- Sets an inkjet printhead square to a wall printer's axes. Datum: middle of the nozzles; y along the wall, z up, mm.
- Printhead, from behind: body 34 × 30; flange 56 × 38 with M3 screws at (−24, −14), (24, 14) and 3 mm dowels at (−24, 14), (24, −14). Nozzles lie 9.35 in front of the flange and must stand 3 proud of this part.
- Guard frame on the front: M3 screws at (0, ±33).
- Chassis: flat face at y 39.1, with M3 screws at z −40, 0, 40 and 3 mm dowels, 6 long into this part, at z ±20.
- Cover: inner faces at y −40.5 and z ±56.
- The nozzle row is 25.4 long and its tilt shows in the print.
- A knock on the wall can press with 130 N at the centre.
- 300 a year.

The thickness follows from the printhead: 9.35 less 3 mm is 6.35 mm, a stock plate. I use 6061, cut by laser, because only one edge and the dowel holes need accuracy.

That edge, at y 39.1, is milled first, then tapped and reamed. The face is drilled and reamed afterwards, so the printhead's dowels are square to the chassis. They lie diagonally, 55.6 mm apart, and 0.02 mm of play there tilts the nozzle row by only 0.01 mm over its length.

A knock of 130 N acts 39 mm from the chassis and tries to pry the edge open. Over half the thickness, 3.2 mm, that puts about 530 N on each of three M3 screws, which they can take.

The window is 34.6 × 30.6 mm, 0.3 mm clear all round, so the dowels locate and the body doesn't touch. The outline, 79.3 × 111.4 mm, closes the cover's front with 0.3 mm to spare. It is anodised with masking.

The model, in build123d:

```python
"""Datum plate. x here is the brief's y, and y its z; z points away from the wall, from 0 on the front face."""

import math
from build123d import *

SHEET = 1.52
PLATE, THIN_PLATE = 9.53, 6.35
PITCH = {3: 0.5, 4: 0.7, 5: 0.8, 6: 1, 8: 1.25}  # ISO metric coarse
TAP_DRILL = {3: 2.5, 4: 3.3, 5: 4.2, 6: 5, 8: 6.8}
DOWEL_TIGHT = {3: 2.97, 4: 3.97, 8: 7.97}
REAM_STOCK, REAM_RUN = 0.2, 1.5  # the drill is so much smaller than the reamer, and goes so much deeper
RAIL_12 = dict(w=12, h=8, waist=10, pitch=25, hole=3.5, head=6, sink=4.5, top=13, gap=3, block_w=27, block_l=45.4, steel_l=32.4, holes=20, thread=3, deep=3.5)
CHASSIS_FAR = -PLATE - RAIL_12["top"]
CHASSIS_NEAR = CHASSIS_FAR - THIN_PLATE
HEAD_NEAR = -110
HEAD_H = 115
DATUM_SCREW_Z = (-40, 0, 40)
NOZZLE_Y = -68
NOZZLE_SIZE = (34, 30)
PRINTHEAD_SCREWS = ((-24, -14), (24, 14))
PRINTHEAD_PINS = ((-24, 14), (24, -14))
HEAD_PIN_D = 3
HEAD_PIN_L = 12
DATUM_PIN_Z = (-20, 20)
NOZZLE_GUARD_SCREW_Z = 33
NOZZLE_GUARD_SCREWS = [(0, s * NOZZLE_GUARD_SCREW_Z) for s in (-1, 1)]
UP = (0, 0, 1)
RIGHT = (1, 0, 0)


def at(x, y, z, way=UP, toward=None):
    """A place whose z points along way and whose x points toward."""
    return Location(Plane((x, y, z), toward or (UP if way[0] else RIGHT), way))


def turned(outline):
    """A solid of revolution about z, from (radius, z) points."""
    return Solid.revolve(Face(Wire.make_polygon([(r, 0, z) for r, z in outline])), 360, Axis.Z)


def drill_point(d):
    return d / 2 / math.tan(math.radians(59))


class Rod(BasePartObject):
    """A cylinder between two heights."""

    def __init__(self, d, z0, z1, mode=Mode.ADD):
        super().__init__(Solid.make_cylinder(d / 2, abs(z1 - z0), Plane((0, 0, min(z0, z1)))), mode=mode)


class Drilled(Rod):
    """A plain hole from the face down."""

    def __init__(self, d, depth):
        super().__init__(d, 0, -depth, Mode.SUBTRACT)


class Tapped(BasePartObject):
    """A blind thread, with the tap drill three pitches deeper."""

    def __init__(self, d, depth):
        core, floor = TAP_DRILL[d], depth + 3 * PITCH[d]
        super().__init__(turned([(0, 0), (d / 2, 0), (d / 2, -depth), (core / 2, -depth), (core / 2, -floor), (0, -floor - drill_point(core))]), mode=Mode.SUBTRACT)


class Reamed(BasePartObject):
    """A blind dowel hole, with its drill a little deeper."""

    def __init__(self, d, depth):
        core, floor = round(d - REAM_STOCK, 1), depth + REAM_RUN
        super().__init__(turned([(0, 0), (d / 2, 0), (d / 2, -depth), (core / 2, -depth), (core / 2, -floor), (0, -floor - drill_point(core))]), mode=Mode.SUBTRACT)


def rounded_face(points, radii):
    """A polygon with a radius at the corners that have one."""
    face = Face(Wire.make_polygon(points))
    for radius in sorted(set(radii) - {0}):
        corners = [Vector(p) for p, r in zip(points, radii) if r == radius]
        face = face.fillet_2d(radius, [v for v in face.vertices() if any((Vector(v) - c).length < 1e-4 for c in corners)])
    return face if face.normal_at().Z > 0 else -face


HEAD_INSIDE = HEAD_H / 2 - SHEET

near, far, half = HEAD_NEAR + SHEET + 0.3 - NOZZLE_Y, CHASSIS_NEAR - NOZZLE_Y, HEAD_INSIDE - 0.3
with BuildPart() as plate:
    with BuildSketch():
        add(rounded_face([(near, -half), (far, -half), (far, half), (near, half)], [2, 0, 0, 2]))
        RectangleRounded(NOZZLE_SIZE[0] + 0.6, NOZZLE_SIZE[1] + 0.6, 3.5, mode=Mode.SUBTRACT)
    extrude(amount=THIN_PLATE)
    for places, d in (([*PRINTHEAD_SCREWS, *NOZZLE_GUARD_SCREWS], 3), (PRINTHEAD_PINS, DOWEL_TIGHT[HEAD_PIN_D])):
        with Locations(*[(y, z, THIN_PLATE) for y, z in places]):
            Drilled(d, THIN_PLATE)
    with Locations(*[at(far, z, THIN_PLATE / 2, RIGHT) for z in DATUM_SCREW_Z]):
        Tapped(3, 7)
    with Locations(*[at(far, z, THIN_PLATE / 2, RIGHT) for z in DATUM_PIN_Z]):
        Reamed(DOWEL_TIGHT[HEAD_PIN_D], HEAD_PIN_L / 2)

result = plate.part
```
